- One side of a spray drone's landing gear: two struts and the skid between them.
- Datum: the middle of the leg, in its own plane; x fore and aft, d down the slope. The plane leans out 24 degrees from vertical.
- Body clamps: 18 mm bore, 38 mm long, centred at x = ±90, d = 0.
- Cross tube: 18 mm, at d = 152, welded to the struts where their axes are at x = ±180. It carries the tank and is held sideways by it.
- Rubber skid pads: 18 mm bore, 34 mm long, at x = ±184, d = 419.
- Landing: 386 N upward, shared by the two pads, which stand 109 mm outboard of the cross tube.
- Mud, rain and spray chemicals.
- 600 a year.

One bent tube avoids joints at the corners, where mud and shocks act. The tube is 18 mm with a 1.5 mm wall. Each strut takes 193 N x 109 mm = 21 N m at the cross tube, which is 71 MPa on 296 mm³.

Four bends of 36 mm radius form the hoop, and its two ends lie in the body clamps. The struts rake 15 degrees, from x = 139 at the top to x = 251 at the skid.

The radius is set by the clamps. They end at x = 109, and the upper bend begins at 111; a 40 mm radius would run into them. The straight of the skid reaches x = 204, just past the pads.

6061 is bent soft. Once the cross tube is welded in, the frame is heat treated to T6, which restores the strength at the welds, and anodised.

The tube's ends are open in the clamps, and without a drain, rain or spray that gets in would lie in the skid. A 3 mm hole in the skid's underside at x = 0 lets it out. The hole lies in the leg's own plane, so the leg has no right or wrong face; that is 24 degrees from the lowest point, and leaves 0.2 mm of water. It is drilled before the frame is anodised.

The model, in build123d:

```python
"""Leg tube."""

import math
from build123d import *

LEAD_IN = 0.5
PLATE_Z = 417
LEG_D, LEG_WALL, LEG_BEND_R = 18, 1.5, 36
PAD_D = 33
LEG_TOP, SKID_X = (108, PLATE_Z - 18), 280
LEG_DROP = math.hypot(SKID_X - LEG_TOP[0], LEG_TOP[1] - PAD_D / 2)
LEG_KNEE_Y, LEG_RAKE = 139, 15
SOCKET_Y = 90
SOCKET_L = 38
LEG_DRAIN_D = 3
CUT = Mode.SUBTRACT


def tan(degrees):
    return math.tan(math.radians(degrees))


def annulus(inner, outer):
    with BuildSketch() as sketch:
        Circle(outer)
        Circle(inner, mode=CUT)
    return sketch.face()


LEG_STUB_END = SOCKET_Y - SOCKET_L / 2
LEG_HEEL_X = LEG_KNEE_Y + LEG_DROP * tan(LEG_RAKE)
LEG_CORNERS = [(LEG_STUB_END, 0), (LEG_KNEE_Y, 0), (LEG_HEEL_X, LEG_DROP), (-LEG_HEEL_X, LEG_DROP), (-LEG_KNEE_Y, 0), (-LEG_STUB_END, 0)]

with BuildPart() as leg:
    with BuildLine() as path:
        FilletPolyline(*LEG_CORNERS, radius=LEG_BEND_R)
    sweep(Plane.YZ.offset(LEG_STUB_END) * annulus(LEG_D / 2 - LEG_WALL, LEG_D / 2), path.wire())
    chamfer([end.outer_wire().edge() for end in leg.faces().filter_by(GeomType.PLANE)], LEAD_IN)
    with Locations(Plane((0, LEG_DROP + LEG_D / 2, 0), z_dir=(0, 1, 0))):
        Hole(LEG_DRAIN_D / 2, 4)  # drains the skid through its underside

result = leg.part
```
